A robot arm's upper part turns on a fixed upright post, and all its motor cables rise through that post. Design the post. Datum: the underside of its foot.

- The foot lies under a 4 mm plate, is clamped by four M4 bolts on a 31 mm circle, and fits a pocket of 40.4 mm. The plate's underside is 4 mm above the datum, and its hole is 18.4 mm.
- Two bearings, 15 x 28 x 7, sit with their lower faces at 29.5 and 61 mm. Their inner rings are 19.2 mm outside. A loose spacer parts them, and a thin M15x1 nut, 3 mm high, clamps the stack from above.
- Five cables make a bundle 9.3 mm across. They enter from below through a nylon bush, 12 mm outside and 6 mm long under its flange.
- Cables turn aside 83 mm up, so stay below 75.

The arm tilts the post with up to 5 N m. Fifty a year, indoors.

Stiffness, a fine thread and two true bearing seats in a slim hollow part call for steel. 11SMnPb30 turns easily, and blackening is enough indoors.

The bore is 10.5 mm, which clears the 9.3 mm bundle. The thinnest section is the 15 mm bearing seat round it: 5000 N mm / 252 mm³ = 20 MPa, far below what the steel bears.

From the 40 x 4 mm flange an 18 mm neck rises through the plate to 29.5 mm. Its step to 15 mm is the shoulder for the lower inner ring, and it stays inside that ring's 19.2 mm, so it can't rub the shield. The 15 mm length then carries both bearings and the spacer. It ends at 72.5 mm, 1.5 mm above the nut, with the M15x1 thread at its top.

A 12 mm recess, 6.5 mm deep, takes the bush. Bore, seats and thread are turned in one chucking, so that both bearings line up.

The model, in CadQuery:

```python
"""Base post."""

import cadquery as cq

LEAD_IN = 0.5  # chamfer round the foot's lower edge
BORE_EDGE = 0.4
CLEAR = {2: 2.4, 2.5: 2.9, 3: 3.4, 4: 4.5, 5: 5.5}  # clearance holes, ISO 273 medium
BEARINGS = {"6902": (15, 28, 7, 19.2), "6000": (10, 26, 8, 15.1), "6800": (10, 19, 5, 12.9), "688": (8, 16, 5, 10.6), "626": (6, 19, 6, 10.2)}  # bore, outside, width, over the inner ring
PLATE_T, PLATE_GAP = 4, 20
BOTTOM_Z = 10  # this, POST_TOP and the other heights named Z count from the table; the datum lies at POST_Z
GAP_Z0 = BOTTOM_Z + PLATE_T
GAP_Z1 = GAP_Z0 + PLATE_GAP
POST_BUSH = (12, 10, 6, 18)
POST_FLANGE_D = 40
POST_FLANGE_T = 4
POST_NECK_D = 18
POST_BORE = 10.5
POST_TOP = 102.5
POST_BOLT_R = 15.5
POST_Z = GAP_Z1 - POST_FLANGE_T
BASE_BEARING_Z = (59.5, 91)

POST_PROFILE = (  # radius, z from the flange's underside; the seats take 6902 bearings, the thread is M15x1
    (POST_FLANGE_D / 2 - LEAD_IN, 0), (POST_FLANGE_D / 2, LEAD_IN), (POST_FLANGE_D / 2, POST_FLANGE_T), (POST_NECK_D / 2, POST_FLANGE_T),
    (POST_NECK_D / 2, BASE_BEARING_Z[0] - POST_Z), (BEARINGS["6902"][0] / 2, BASE_BEARING_Z[0] - POST_Z),
    (BEARINGS["6902"][0] / 2, POST_TOP - POST_Z - 0.7), (BEARINGS["6902"][0] / 2 - 0.7, POST_TOP - POST_Z))

# turned outside
post = (
    cq.Workplane("XZ")
    .polyline([(0, 0), *POST_PROFILE, (0, POST_TOP - POST_Z)])
    .close()
    .revolve(360, (0, 0, 0), (0, 1, 0))
)

# through bore, chamfered at the top
post = (
    post.cut(cq.Workplane("XY").circle(POST_BORE / 2).extrude(POST_TOP - POST_Z))
    .faces(">Z").edges(cq.selectors.RadiusNthSelector(0)).chamfer(BORE_EDGE)
)

# bush seat in the underside
post = (
    post.cut(cq.Workplane("XY").circle(POST_BUSH[0] / 2).extrude(POST_BUSH[2] + 0.5))
    .faces("<Z").edges(cq.selectors.RadiusNthSelector(0)).chamfer(BORE_EDGE)
)

# bolt holes through the flange
post = post.cut(
    cq.Workplane("XY")
    .polarArray(POST_BOLT_R, 45, 360, 4)
    .circle(CLEAR[4] / 2)
    .extrude(POST_FLANGE_T)
)

result = post
```
